This shaft takes the drive from a worm reducer inside a tracked robot's hull out to a chain sprocket. We need 200 a year.

All distances run outboard from the robot's centre plane. The reducer's hollow bronze shaft, 25 mm bore with an 8 mm DIN 6885 keyway, spans 70 to 160. Two 6205 bearings (25 × 52 × 15) sit in one housing at 171 to 186 and 322 to 337; between them the housing's bore is 46 mm. A loose seal sleeve fills 337 to 346. The steel sprocket hub, 25 mm bore with the same keyway, spans 346 to 374, and its chain runs at 370.4 on a 36.6 mm radius.

Torque is 55 N m at 100 rpm and 135 N m for seconds. Sprocket, sleeve and bearing rings must all be held endwise. The outer end gets wet.

At peak the chain pulls 135 / 0.0366 = 3.7 kN, 41 mm beyond the outer bearing's middle. On 25 mm that is 151 N m / 1,534 mm³ = 98 MPa in bending and 44 MPa in torsion, together about 124 MPa. C45 carries that with a wide margin.

I turn the shaft from bright bar and leave a 30 mm collar from 186 to 322, so both inner rings have a shoulder. A circlip groove at 171 holds the inner ring. An M8 thread in the outer end takes a screw and washer, which clamp sprocket, sleeve and ring against the collar. The shaft stops at 373.5, half a millimetre inside the hub, so the washer bears on the hub.

The reducer's key is 50 mm long because its hub is bronze: 10.8 kN over 42 × 3 mm is 86 MPa. The steel sprocket manages with 25 mm. The shaft is ground after the keyways are cut, for the bearing fits.

Bare C45 rusts, and at the outer end water can creep along the sprocket's keyway and under the loose sleeve. So from 337 outward I have the shaft, its keyway and its thread coated with waterproof grease when sleeve and sprocket go on, and again whenever they have been off. Thread locker doesn't hold on a greased thread, so a serrated lock washer under the screw's head keeps it tight.

The model, in build123d:

```python
"""Drive shaft."""

from math import radians, tan
from build123d import *

BEARINGS = {"6202": (15, 21.4, 35, 11), "6205": (25, 33.6, 52, 15)}     # bore, inner ring, outside, width
SHAFT_D, KEY = 25, (8, 7, 25, 4)                                # DIN 6885: width, height, length, depth in the shaft
DRIVE_KEY_L, DRIVE_KEY_Y = 50, 118
OUTER_ARM_Y = 337                                               # from here outward the shaft is greased at assembly, against rust
HOUSING_Y, SHAFT_Y, CHAIN_Y, SHAFT_END_Y = 171, 72, 346, 374    # inner ends of housing, shaft and chain sprocket
SHAFT_GROOVE = (23.9, 1.3)                                      # DIN 471
PITCH = {3: 0.5, 4: 0.7, 5: 0.8, 6: 1, 8: 1.25, 10: 1.5}
TAP_DRILL = {3: 2.5, 4: 3.3, 5: 4.2, 6: 5, 8: 6.8, 10: 8.5}


def section(points):
    """Half the section of a turned piece, through corners (r, z) or (r, z, chamfer)."""
    corners, path = [Vector(p[0], 0, p[1]) for p in points], []
    for k, corner in enumerate(corners):
        size = points[k][2] if len(points[k]) > 2 else 0
        path += [corner + (corners[j] - corner).normalized() * size for j in (k - 1, (k + 1) % len(corners))] if size else [corner]
    return Face(Wire.make_polygon(path))


def drilled_depth(size, depth, pitch=None):
    return depth + round(3 * (pitch or PITCH[size]))


def tap(spots, size, depth, pitch=None):
    """Blind tapped holes from each spot along its -z, with the tap drill's run-out and its 140 degree point."""
    core, floor = (size - pitch if pitch else TAP_DRILL[size]) / 2, -drilled_depth(size, depth, pitch)
    hole = section([(0, 0), (size / 2, 0), (size / 2, -depth), (core, -depth), (core, floor), (0, floor - core * tan(radians(20)))])
    with Locations(*spots):
        add(Solid.revolve(hole, 360, Axis.Z), mode=Mode.SUBTRACT)


def facing(origin, normal, x_dir=None):
    return Plane(origin=origin, x_dir=x_dir, z_dir=normal).location


BEARING_Y = OUTER_ARM_Y - BEARINGS["6205"][3]                   # inner face of the outer bearing
CHAIN_KEY_Y = CHAIN_Y + 0.5 + KEY[2] / 2


def keyway(z, length):
    """A closed keyway on the +x side of a shaft."""
    with Locations(facing((SHAFT_D / 2 - KEY[3], 0, z), (1, 0, 0), (0, 0, 1))):
        add(make_key(length), mode=Mode.SUBTRACT)


def make_key(length=KEY[2]):
    with BuildPart() as part:
        with BuildSketch():
            SlotOverall(length, KEY[0])
        extrude(amount=KEY[1])
    return part.part


r, shoulder, end = SHAFT_D / 2, HOUSING_Y + BEARINGS["6205"][3], SHAFT_END_Y - 0.5
root, groove = SHAFT_GROOVE[0] / 2, HOUSING_Y - SHAFT_GROOVE[1]
with BuildPart() as part:
    revolve(section([(0, SHAFT_Y), (r, SHAFT_Y, 1), (r, groove), (root, groove), (root, HOUSING_Y), (r, HOUSING_Y), (r, shoulder), (15, shoulder, 0.5),
                     (15, BEARING_Y, 0.5), (r, BEARING_Y), (r, end, 0.5), (0, end)]), Axis.Z)
    tap([Pos(0, 0, end)], 8, 17)
    keyway(DRIVE_KEY_Y, DRIVE_KEY_L)
    keyway(CHAIN_KEY_Y, KEY[2])

result = part.part
```
